Behind each track of a wheelchair carrier, two 4 mm aluminium brackets reach back to a small anti-tip wheel. They need holding apart, and together, at two points a side: 800 pieces a year. The brackets' facing sides are 148 mm apart and have 6.6 mm holes in line. Take the drive axle as datum: the holes lie 125 behind it, one 18 above and one 30 below. The moving track sweeps a radius of 104 about that axle and throws up stones and wet sand. When the wheel scrubs sideways it puts up to 150 N along a pair, push or pull. The brackets come off for repairs, so the joint must stand being undone.

This is a plain spacer with a thread in each end: 12 mm bright bar of 6061-T6, faced to 148 and tapped M6, 14 deep. The 150 N is nothing for it. The screw's clamping decides the diameter.

An M6 screw pulls with about 5 kN. After the 0.5 mm chamfer, a 12 mm bar leaves a ring of 61 mm² round the bracket's 6.6 hole, which is 82 MPa. A 10 mm bar would leave 29 mm² and 170 MPa, with little in hand before the bracket dents.

The nearer bar clears the track by about 16 mm, enough for most stones to drop through. Both ends are alike, so it can't be fitted the wrong way round.

CAD program (CadQuery, mm):

```python
"""Tie bar, drawn along z on its own axis, not from the drive axle.

z = 0 is the carrier's middle plane, so the bar runs from 371 to 519.
"""

import cadquery as cq

THREAD_PITCH = {3: 0.5, 4: 0.7, 5: 0.8, 6: 1, 8: 1.25, 10: 1.5, 12: 1.5, 16: 1.5}


def tapped(at, size, depth):
    """A tapped hole, drilled three pitches deeper than its thread."""
    r = (size - THREAD_PITCH[size]) / 2
    drilled = depth + 3 * THREAD_PITCH[size]
    # threads stand at their major diameter
    return (
        cq.Workplane("XZ", origin=at)
        .polyline([(0, 0), (size / 2, 0), (size / 2, depth), (r, depth), (r, drilled), (0, drilled + 0.6 * r)])
        .close()
        .revolve(360, (0, 0), (0, 1))
    )


TRACK_V = 443
BAY, OUTER_T, INNER_T = 66, 5, 6  # from the track's middle to the side plate on either hand, and the two plates' thicknesses
OUTER_V, INNER_V = TRACK_V + BAY, TRACK_V - BAY - INNER_T
PAD_V = OUTER_V + OUTER_T
PAD_T = 5
OUTER_BRACKET_V = PAD_V + PAD_T

bar = (
    cq.Workplane("XY", origin=(0, 0, INNER_V))
    .circle(12 / 2)
    .extrude(OUTER_BRACKET_V - INNER_V)
    .faces("<Z or >Z")
    .edges()
    .chamfer(0.5)
)

# the same tapped hole in either end
hole = tapped((0, 0, INNER_V), 6, 14)
far_hole = hole.mirror("XY", (0, 0, (INNER_V + OUTER_BRACKET_V) / 2))

result = bar.cut(hole).cut(far_hole)
```
